- Connects a turned table leg to its castor.
- Heights are from the floor. The leg ends at 116 mm in a 59 mm round face, with a central bore 25 mm wide and 56 mm deep, countersunk to 30 mm.
- The castor's brass cup has its rim at 78 mm: 32 mm inside, 36 mm outside. It narrows by 9° per side to a floor at 48 mm.
- Three 3 x 12 mm screws pass through the cup's 2 mm wall at 69 mm, equally spaced.
- The wheel touches the floor 30 mm to one side of the leg's axis.
- Worst shove: 400 N sideways at the floor with 600 N downwards. Worst standing load: 1,100 N downwards.
- The turned style of the leg should carry on down to the cup.
- 240 needed a year.

The sideways shove governs. It bends the spigot where it leaves the foot: 400 x 0.1185 + 600 x 0.030 = 65 Nm. On a 24.9 mm diameter that gives about 44 MPa with the direct load, against roughly 75 for mahogany. So the grain runs lengthwise, and a 2.5 mm radius at the root sits in the leg's countersink. The spigot is 55 mm long, 1 mm short of the bore.

At the other end the tip follows the cup's 9° taper but stops at 50 mm, 2 mm above the cup's floor. The cup can then drive up until its rim meets a 36 mm shoulder, and the weight goes through taper and shoulder. Three 2.1 mm pilots take the screws.

Between the two, a cove with a rounded edge above and below slims the foot from 59 to 36 mm. The spigot is turned first and then holds the piece for the rest.

The part in FreeCAD (millimetres):

```python
"""Foot."""

import math

import FreeCAD as App
import Part
from FreeCAD import Vector

GLUE = 0.1
FOOT_Z, SPIGOT_D, SPIGOT_L, ROOT_R = 116, 25, 55, 2.5  # the lathe takes 650, less than leg and foot together, so the foot is spigoted on
CUP_SCREW = (3, 12, 3.3, 2.1)
CUP_MOUTH, CUP_WALL, CUP_TAPER = 32, 2, 9  # the trade's 32 mm (1 1/4 in) round cup
CUP_TOP = 78
CUP_FLOOR, CUP_SCREW_Z = 48, 69
TIP_Z = CUP_FLOOR + 2  # the foot's tip stays clear of the floor, so the cup drives up its taper to the shoulder


def drill(d, depth, mouth_z):
    """A hole down from mouth_z on the Z axis; it ends in the drill's point."""
    point = d / 2 / math.tan(math.radians(59))
    profile = Part.makePolygon([
        Vector(0, 0, mouth_z),
        Vector(d / 2, 0, mouth_z),
        Vector(d / 2, 0, mouth_z - depth),
        Vector(0, 0, mouth_z - depth - point),
        Vector(0, 0, mouth_z),
    ])
    return Part.Face(profile).revolve(Vector(0, 0, 0), Vector(0, 0, 1), 360)


def socket_r(z):
    """The radius of the cup's taper at a height."""
    return CUP_MOUTH / 2 - (CUP_TOP - z) * math.tan(math.radians(CUP_TAPER))


def line(a, b):
    """A straight edge between two (radius, height) points."""
    return Part.LineSegment(Vector(a[0], 0, a[1]), Vector(b[0], 0, b[1])).toShape()


def arc(a, b, c):
    """An arc from a through b to c, all (radius, height) points."""
    return Part.Arc(Vector(a[0], 0, a[1]), Vector(b[0], 0, b[1]), Vector(c[0], 0, c[1])).toShape()


r, top = (SPIGOT_D - GLUE) / 2, FOOT_Z + SPIGOT_L
root = ROOT_R * (1 - math.sqrt(0.5))

profile = Part.Wire([
    line((0, top), (r - 1.5, top)),
    line((r - 1.5, top), (r, top - 1.5)),
    line((r, top - 1.5), (r, FOOT_Z + ROOT_R)),
    arc((r, FOOT_Z + ROOT_R), (r + root, FOOT_Z + root), (r + ROOT_R, FOOT_Z)),
    line((r + ROOT_R, FOOT_Z), (29.5, FOOT_Z)),
    arc((29.5, FOOT_Z), (28.5, 111), (26.5, 107)),
    arc((26.5, 107), (23.5, 98), (22, 89)),
    arc((22, 89), (20.5, 82.5), (18, CUP_TOP)),
    line((18, CUP_TOP), (CUP_MOUTH / 2, CUP_TOP)),
    line((CUP_MOUTH / 2, CUP_TOP), (socket_r(TIP_Z + 1), TIP_Z + 1)),
    line((socket_r(TIP_Z + 1), TIP_Z + 1), (socket_r(TIP_Z) - 1, TIP_Z)),
    line((socket_r(TIP_Z) - 1, TIP_Z), (0, TIP_Z)),
    line((0, TIP_Z), (0, top)),
])
foot = Part.Face(profile).revolve(Vector(0, 0, 0), Vector(0, 0, 1), 360)

# the hole starts at the cup's outside
screw_hole = (
    drill(CUP_SCREW[3], CUP_SCREW[1] - CUP_WALL + 1 + CUP_WALL * math.cos(math.radians(CUP_TAPER)), 0)
    .rotated(Vector(0, 0, 0), Vector(0, 1, 0), 90 + CUP_TAPER)
    .translated(Vector(socket_r(CUP_SCREW_Z) + CUP_WALL, 0, CUP_SCREW_Z))
)
for k in range(3):
    foot = foot.cut(screw_hole.rotated(Vector(0, 0, 0), Vector(0, 0, 1), 45 + 120 * k))

result = foot
Part.show(result)
```
